- Job: the upper half of the magnetic path in a split current transformer. It passes over a cable and carries the coil above it.
- Datum: the joint plane, midway between the two joints.
- Lower half: meets this one at two faces, one each side of the cable, with inner edges 45 mm apart. A spring presses them together with 23 N.
- Coil former: its bore is 21.7 × 5.6 mm, with the axis 33.7 mm above the joint plane. Insulating film 0.15 mm thick goes all round the core inside it, with 0.2 mm of play each side across the 21.7 mm.
- Housing: 56.4 mm clear inside, film included.
- Duty: 750 A in the cable; 149 turns must give 1 V at 50 Hz. Both joints together may use at most 3 of the 750 ampere-turns.
- Quantity: 30,000 a year.

The former's bore, less film and play, leaves a section of 21 × 5.3 mm. About 95% of that is iron, 106 mm², so 1 V needs 1/(4.44 × 50 × 149 × 106e-6) = 0.29 T, far below saturation.

I wind grain-oriented strip into a loop, so that the grain follows the flux round the corners. The loop is bonded, cut across both legs and lapped. Stray flux aside, gaps of 6 µm in both joints take 2 × 0.29 × 6e-6/(4π × 1e-7) = 2.8 A at the peak, or 2.0 A rms, a third below the allowance. A sawn face would not do, and each half stays with its mate.

The legs are 31.05 mm long inside, which puts the middle of the yoke at 33.7 mm. Strip cannot turn a sharp corner: the inner radius is 0.8 mm, and the build makes the outer one 6.1 mm. Outside, the U is 55.6 mm wide, or 55.9 mm with film, and clears the housing.

The model, in build123d:

```python
"""Upper core."""

from build123d import *

HINGE_Z = -2.9
CORE_X, CORE_T, CORE_W, CORE_R = 22.5, 5.3, 21, 0.8
FLOAT = 1.6
CUT_Z = HINGE_Z - FLOAT / 2  # the joint plane, at the height where the faces meet without sliding; HINGE_Z, CUT_Z and YOKE_Z count from the housing's rim, 3.7 mm above it, but the model stands on z = 0
YOKE_Z = 30
UPPER_LEG = YOKE_Z - CORE_T / 2 - CUT_Z
leg = UPPER_LEG
skin = 0

with BuildPart() as core:
    with BuildSketch(Plane.XZ):
        for grow, mode in ((CORE_T + skin, Mode.ADD), (-skin, Mode.SUBTRACT)):
            RectangleRounded(2 * (CORE_X + grow), 2 * (leg + grow), CORE_R + grow, mode=mode)
    extrude(amount=CORE_W / 2 + skin, both=True)
    split(bisect_by=Plane.XY)

result = core.part
```
